The crawler's front nose carries a post that tows the X-ray generator. We need a pair of gussets beneath that nose, to lead the post's moment into the tray.

Datum: x = 0 on the outer face of the tray's end wall, z = 0 at the top of the tray floor. The end wall is stainless, only 2 mm thick, and rises from z = 0. The nose's stiffening plate, also stainless, has its underside at z = 89 and reaches out to x = 26. The post stands at x = 12, held from below by an M8 nut that needs a socket spanner. The gussets' mid-planes lie 16 mm either side of the post.

Worst load: 800 N toward the tray at z = 304, when the crawler hits something. Wet, muddy pipes. 120 a year.

The 2 mm end wall would bend if the moment entered it near the top, so the gusset runs the full 89 mm down to the floor's edge, where the wall is held.

The tray then takes the moment as a push at the nose and a pull at the floor, and the gusset bends as an upright between them. At its top the load gives 800 × 215 = 172 N·m, or 86 N·m a gusset, which takes a pull of 86 / 0.089 = 970 N at the floor. The worst place is about 30 mm up, where the 3 mm plate is 12.5 mm wide and carries 29 N·m. Together with a 30 mm strip of the end wall, to which it is welded, it has a section modulus of 161 mm³ there, and its free edge sees 180 MPa. 304 yields at 205 MPa, so it holds, but with little to spare.

It is laser-cut from 304, which welds to its stainless neighbours and needs no paint. The top edge matches the plate's 26 mm. From there the free edge slopes back to the wall, because the bending fades toward the floor. Both ends of the slope stop in a 5 mm square toe, so that the seams don't end on a feather edge. With 3 mm plates, 29 mm stays open between the pair for the spanner. Tumbling breaks the cut edges.

The part in CadQuery (millimetres):

```python
"""Nose gusset, drawn flat: x is the brief's x, y is the brief's z plus 18, and z runs through the plate's thickness."""

import cadquery as cq

TRAY_T = 2
TRAY_BOTTOM = 16
RIM = 114
FLOOR = TRAY_BOTTOM + TRAY_T
DOUBLER = (26, 140, 5)  # the nose's stiffening plate: reach, width, thickness
DOUBLER_UNDER = RIM - TRAY_T - DOUBLER[2]
GUSSET_T = 3
GUSSET_TOE = 5


def make_nose_gusset():
    return (
        cq.Workplane("XY")
        .polyline([
            (0, FLOOR),
            (GUSSET_TOE, FLOOR),
            (DOUBLER[0], DOUBLER_UNDER - GUSSET_TOE),
            (DOUBLER[0], DOUBLER_UNDER),
            (0, DOUBLER_UNDER),
        ])
        .close()
        .extrude(GUSSET_T)
    )


result = make_nose_gusset()
```
